The exhaust of a drone's 40 cc four-stroke must leave above the wing, so that no oil reaches a camera under the belly. The muffler ends in a level socket that points out to the left, 14 in bore and 17 deep, with a pinch clamp; the pipe before it has a bore of 10.5.

Measured from the socket's floor along its axis, the cowl's skin is 38 away. It has a hole 34 across, centred 2 above the axis. The gas should leave at least 190 above that axis. A heat sleeve of 30 g covers most of the upright part. The metal may reach 650 °C, and the parachute's opening gives 23 g fore and aft. One per aircraft, 300 a year.

The gas has to turn from sideways to upward and then climb, which one bent tube does without a weld. At 650 °C aluminium is out, so I use 304 stainless, 14 × 1. It fits the socket directly, and its 12 bore does not narrow the 10.5 pipe before it.

The first straight is 23 long: 17 in the socket and 6 beyond it before the bend begins. The bend is 90° with a radius of 28, two diameters, which a bender can draw in thin tube. It passes through the cowl's hole part-way round and stands upright 51 from the socket's floor, outside the skin. A straight of 186 follows, so the mouth is 214 above the axis, and still 212 if the clamp sets it leaning back by 8°.

At 23 g the upright and its sleeve, about 90 g, pull with 20.3 N at a height of 121. Even taken wholly as bending, that is 2.46 N m on 124 mm³, or 20 MPa, which the hot steel bears.

CAD program (CadQuery, mm):

```python
"""Exhaust stack."""

import cadquery as cq

STACK_D = 14
STACK_RUN = (23, 186)
STACK_R = 28
TUBE_WALL = 1
d = STACK_D
wall = TUBE_WALL
legs = STACK_RUN
r = STACK_R

path = (
    cq.Workplane("XZ")
    .moveTo(0, 0)
    .lineTo(legs[0], 0)
    .tangentArcPoint((legs[0] + r, r), relative=False)
    .lineTo(legs[0] + r, r + legs[1])
    .wire()
)
bent = cq.Workplane("YZ").circle(d / 2).circle(d / 2 - wall).sweep(path)

result = bent
```
